Design the hand screw that locks the tilt of a rotary table on a milling machine. It draws a steel disc against the base and is worked by a lever, with up to 150 N at the knob.

All depths are from the disc's outer face. The disc is 8 mm thick and 146 mm across, with a 10.5 mm hole. Behind it, an M10 thread in the trunnion starts at 12 mm and ends at 33 mm. At least 15 mm of it should be used.

The lever is a separate piece. Its stem is 7.54 mm in diameter, and the last 12 mm sits in this screw. Its knob is 24 mm long and tapers from 16 mm across at the outer end to 11 mm at the stem. The middle of its knob is then 59 mm outside the screw's head. We want 65 mm of reach from the screw's axis, and 30 mm for fingers between knob and disc.

Coolant runs over it daily. Yearly need: 300.

150 N at 65 mm is 9.8 N m, which pulls about 9.8 / (0.2 × 0.010) = 4.9 kN. The screw is turned from C45 and chrome plated against coolant.

The weakest section is the 7.8 mm neck where the thread runs out. It sees 4,900 / 47.8 = 103 MPa of tension and at most 105 MPa of torsion, together about 210 MPa, which C45 bears. A 16 mm collar presses on the disc with 4,900 / 114 = 43 MPa.

The thread ends 28 mm below the collar's face. That puts 16 mm into the trunnion and stays 5 mm short of the thread's end, so the screw can't bottom before it clamps.

The head is an 18 mm ball, centred 20 mm above the disc. Its 7.5 mm hole grips the stem by 0.04 mm and is 13 mm deep. The hole rises 17° from the disc, which lifts the knob at least 30 mm clear. A level lever would leave about 12 mm.

The part in CadQuery (millimetres):

```python
"""Lock screw."""

import math
import cadquery as cq

BALL_D = 18
LEVER_SEAT = 7.5
LEVER_RISE = 17

LOCK_BALL = 20

LOCK_THREAD = (-28, -4)

screw = (
    cq.Workplane("XZ")
    .polyline([
        (0, LOCK_THREAD[0]),
        (4, LOCK_THREAD[0]),
        (5, LOCK_THREAD[0] + 1),
        (5, LOCK_THREAD[1]),
        (3.9, LOCK_THREAD[1]),
        (3.9, 0),
        (8, 0),
        (8, 3),
        (7, 4),
        (5, 4),
        (5, LOCK_BALL),
        (0, LOCK_BALL),
    ])
    .close()
    .revolve(360, (0, 0), (0, 1))
)

ball = (
    cq.Workplane("XY")
    .sphere(BALL_D / 2)
    .rotate((0, 0, 0), (0, 0, 1), 180)
    .translate((0, 0, LOCK_BALL))
)
above = (
    cq.Workplane("XY", origin=(0, 0, LOCK_BALL + 8))
    .box(2 * BALL_D, 2 * BALL_D, BALL_D, centered=(True, True, False))
)

rise = math.radians(LEVER_RISE)
lever_place = cq.Plane(
    origin=(0, 0, LOCK_BALL),
    xDir=(0, 1, 0),
    normal=(math.cos(rise), 0, math.sin(rise)),
)
lever_hole = (
    cq.Workplane(lever_place)
    .workplane(offset=BALL_D / 2 - 13)
    .circle(LEVER_SEAT / 2)
    .extrude(13 + 1)
)

result = screw.union(ball).cut(above).cut(lever_hole)
```
